The ratchet handle of a car jack has two side plates, which carry the hand's force to the ratchet; this is the one on the user's side. Measured along the handle from the wheel's axis, five 7 mm rivets pass through it at −31, 33, 76, 198 and 340 mm, and the one at 33 mm carries the pawl. The wheel's 32.7 mm hub turns in the plate, which must also cover the wheel's 44.8 mm toothed rim. From 85 mm on, the handle leans 5° toward the user. The hand pulls 300 mm from the axis, with 140 N in normal use and 333 N at worst, which is 100 N m at the wheel, shared with the other plate. There is 2 mm of depth for it. The handle gets wet. 100,000 a year.

The worst section is the neck behind the head, where the plate first narrows to 19 mm, 49 mm from the axis. A pull of 333 N bends it with 333 × 251 mm = 84 N m. Two plates, each 2 mm thick, have 241 mm³ together, so they see 347 MPa. Normalised C45 yields at 340 MPa, so the sheet must be ordered quenched and tempered, which takes 490 MPa. It is blanked, pierced, bent and painted.

The head is 46 mm wide, so it covers the toothed rim and leaves 6.5 mm of metal round the 33 mm hub hole. That hole is the wheel's bearing, with 0.3 mm of play. The rivet holes are 7.2 mm.

Toward the grip the outline narrows in a smooth curve, as a sharp corner would sit just where the bending is greatest. The 5° bend has a 20 mm radius and lies between two rivets, clear of both holes.

The model, in CadQuery:

```python
"""Front plate."""

from math import radians, tan
import cadquery as cq

WRENCH_T = 10
PLATE_T = 2
INSIDE = WRENCH_T / 2 - PLATE_T
HEAD_R, GRIP_R = 23, 9.5
RIVET_X = NOSE_X, PAWL_X, NECK_X, MIDDLE_X, TAIL_X = (-31, 33, 76, 198, 340)
WRENCH_SIDE = [(TAIL_X + GRIP_R, GRIP_R, 9), (45, GRIP_R, 25), (-6.6, 26.3, HEAD_R), (-20.7, 11.7, 8), (NOSE_X - 8, 5.3, 6.8)]  # tail, neck, head, nose
RIVET_PLAY = 0.2
RIVET_D = 7
CRANK_X, CRANK, CRANK_R = 85, 5, 20  # the handle leans away from the jack
HUB_HOLE = 33


def about_x(corners):
    return corners + [(x, -y) for x, y in corners[::-1]]


def plate_setback(z):
    """From the crank to where the bend of the plate at this height begins."""
    return (z + PLATE_T + CRANK_R) * tan(radians(CRANK / 2))


z = INSIDE
rivet = RIVET_D

straight = (
    cq.Workplane("XY", origin=(0, 0, z))
    .polyline(about_x([(x, y) for x, y, r in WRENCH_SIDE]))
    .close()
    .extrude(PLATE_T)
)
for x, y, r in WRENCH_SIDE:
    corner_pair = cq.selectors.BoxSelector((x - 0.1, -y - 0.1, z), (x + 0.1, y + 0.1, z + PLATE_T))
    straight = straight.edges("|Z").edges(corner_pair).fillet(r)
straight = (
    straight.pushPoints([(0, 0)])
    .circle(HUB_HOLE / 2)
    .cutThruAll()
    .pushPoints([(x, 0) for x in RIVET_X])
    .circle((rivet + RIVET_PLAY) / 2)
    .cutThruAll()
)

start, end = CRANK_X - plate_setback(z), CRANK_X + plate_setback(z)
head = straight.copyWorkplane(cq.Workplane("YZ", origin=(start, 0, 0))).split(keepBottom=True)
bend = (
    cq.Workplane("YZ", origin=(start, 0, z + PLATE_T / 2))
    .rect(2 * GRIP_R, PLATE_T)
    .revolve(CRANK, (0, PLATE_T / 2 + CRANK_R, 0), (-1, PLATE_T / 2 + CRANK_R, 0))
)
handle = (
    straight.copyWorkplane(cq.Workplane("YZ", origin=(end, 0, 0)))
    .split(keepTop=True)
    .rotate((CRANK_X, 0, 0), (CRANK_X, 1, 0), -CRANK)
)

result = head.union(bend, clean=False).union(handle, clean=False)
```
